Three shafts run inside one another through a robot's forearm. This is the outermost. It takes the roll drive from a gear behind the elbow to a reducer at the forearm's tip. Lengths count forward from the front face of the rear bearing.

- Ball bearings 65 × 90 × 13 at −13 to 0 and at 924 to 937 mm.
- Gear: 65 mm bore, hub from −55 to −13 mm, driven by a 6 mm key, 22 mm long.
- The reducer's input has an external spline, module 1, 56 teeth, from 897 mm on.
- An oil seal for a 70 mm shaft runs at 1 to 8 mm.
- The next shaft inside is 50 mm thick, with a 53 mm bush near its front end. A 58 mm seal between the two sits in this shaft's rear end.
- 23 N m at peak, 1,620 rpm.
- 1,000 a year.

Torque is small here, and the shafts inside set the size. I use drawn C45 tube, 70 mm outside and 54 inside, 992 mm long. It clears the inner shaft by 2 mm and its bush by 0.5 mm, so the bush can guide that shaft during assembly.

Both ends are turned and ground to 65 mm for bearings and gear. The key seat is 3.5 mm deep and leaves 2 mm of wall, enough for 23 N m. At the front, an internal spline 40.5 mm deep takes the reducer's input. Its grooves are 58.4 mm across. Against the plain 54 mm bore they would end blind, 2.2 mm deep in the wall, and a shaping cutter would have nowhere to run out. So a relief 59 mm in diameter and 6 mm wide lies behind the spline, from 890.5 to 896.5 mm; it leaves 5.5 mm of wall. The inner shaft's bush reaches 2.5 mm into the relief and keeps 17.5 mm of its length in the bore. The rear mouth is bored to 58 mm for the seal.

The oil seal's lip slides at π × 0.07 × 27 = 5.9 m/s. A 12 mm band under it is induction-hardened to 55 HRC and ground to 69.9 mm. Drawn tube of this size can come 0.3 mm under, too thin to clean up there, so it must be ordered at 70.2 to 70.8 mm outside; the model still has it at 70 mm.

Between its bearings the tube would start to whirl at about 12,000 rpm, far above 1,620, so it needs no support in the middle.

The model, in CadQuery:

```python
"""J4 drive shaft. z runs forward from the elbow's axis; the front face of the rear bearing, the brief's zero, lies at z = -322."""

import math
import cadquery as cq

SNUG = 0.02
SPLINE_MODULE, SPLINE_FLOAT = 1, 0.5
KEY_WIDTH, KEY_LENGTH, KEY_SINK = 6, 22, 3.5  # DIN 6885 A 6x6x22; the walls of the hollow shafts take no deeper seat
J4_BEARING = (65, 90, 13)
J4_SEAL = (70, 85, 7)
J5_SEAL = (50, 58, 4)
TRACK_GROUND = 0.1
TRACK_LENGTH = 12
GEARBOX_FLOOR = -335
SPLINE_TEETH, SPLINE_START, SPLINE_END = 56, 575, 615
CUTTER_RUN_OUT = 6
SOCKET_END = SPLINE_START - SPLINE_FLOAT
J4_WHEEL_X = -377

START, END = -377, SPLINE_END
REAR_SHOULDER = GEARBOX_FLOOR + J4_BEARING[2]
FRONT_SHOULDER = END - J4_BEARING[2]
SEAT_END = -372
SEAT_R = (J4_BEARING[0] + SNUG) / 2
BODY_R = J4_SEAL[0] / 2
J5_SEAL_R = J5_SEAL[1] / 2
BORE_R = 54 / 2
EDGE = 1
SHOULDER_EDGE = 0.4 * (BODY_R - SEAT_R)
BORE_EDGE = 0.4 * (J5_SEAL_R - BORE_R)


def polar(radius, angle):
    return radius * math.cos(math.radians(angle)), radius * math.sin(math.radians(angle))


def half_tooth(module, teeth, radius):
    """Half the angle that a 20 degree involute tooth spans at radius."""
    pressure, pitch = math.radians(20), module * teeth / 2
    local = math.acos(min(1, pitch * math.cos(pressure) / radius))
    return math.degrees(math.pi * module / (4 * pitch) + math.tan(pressure) - pressure - math.tan(local) + local)


def spline_socket(teeth, start, end, module=SPLINE_MODULE, tip=1.2):
    """The cutter for an internal spline, with a tooth on +x."""
    pitch = module * teeth / 2
    flank = [(r, half_tooth(module, teeth, r)) for r in (pitch - 1.25 * module, pitch, pitch + tip * module)]
    outline = cq.Workplane("XY", origin=(0, 0, start))
    for k in range(teeth):
        middle = k * 360 / teeth
        rising = [polar(r, middle - a) for r, a in flank]
        falling = [polar(r, middle + a) for r, a in flank[::-1]]
        outline = outline.lineTo(*rising[0]) if k else outline.moveTo(*rising[0])
        outline = outline.threePointArc(rising[1], rising[2]).lineTo(*falling[0]).threePointArc(falling[1], falling[2])
    return outline.close().extrude(end - start)


# The turned tube, outside first, with its outer corners chamfered
tube = (
    cq.Workplane("XZ")
    .polyline([
        (SEAT_R - EDGE, START),
        (SEAT_R, START + EDGE),
        (SEAT_R, REAR_SHOULDER),
        (BODY_R - SHOULDER_EDGE, REAR_SHOULDER),
        (BODY_R, REAR_SHOULDER + SHOULDER_EDGE),
        (BODY_R, FRONT_SHOULDER - SHOULDER_EDGE),
        (BODY_R - SHOULDER_EDGE, FRONT_SHOULDER),
        (SEAT_R, FRONT_SHOULDER),
        (SEAT_R, END - EDGE),
        (SEAT_R - EDGE, END),
        (BORE_R + EDGE, END),
        (BORE_R, END - EDGE),
        (BORE_R, SEAT_END + BORE_EDGE),
        (BORE_R + BORE_EDGE, SEAT_END),
        (J5_SEAL_R, SEAT_END),
        (J5_SEAL_R, START + EDGE),
        (J5_SEAL_R + EDGE, START),
    ])
    .close()
    .revolve(360, (0, 0, 0), (0, 1, 0))
)

# The band of a shaft that is hardened for a seal's lip; a drawn tube is ground down to it.
seal_track = (
    cq.Workplane("XY", origin=(0, 0, REAR_SHOULDER))
    .circle((J4_SEAL[0] + 1) / 2)
    .circle((J4_SEAL[0] - TRACK_GROUND) / 2)
    .extrude(TRACK_LENGTH)
)

# behind the internal spline, where the shaping cutter runs out
socket_relief = (
    cq.Workplane("XY", origin=(0, 0, SOCKET_END - CUTTER_RUN_OUT))
    .circle(SPLINE_MODULE * (SPLINE_TEETH + 3) / 2)
    .extrude(CUTTER_RUN_OUT)
)

# A round-ended key seat at +x, lying along z
key_seat = (
    cq.Workplane("YZ", origin=(J4_BEARING[0] / 2 - KEY_SINK, 0, J4_WHEEL_X + 22))
    .slot2D(KEY_LENGTH, KEY_WIDTH, 90)
    .extrude(KEY_WIDTH)
)

result = (
    tube
    .cut(seal_track)
    .cut(socket_relief)
    .cut(key_seat)
    .cut(spline_socket(SPLINE_TEETH, SOCKET_END, SPLINE_END))
)
```
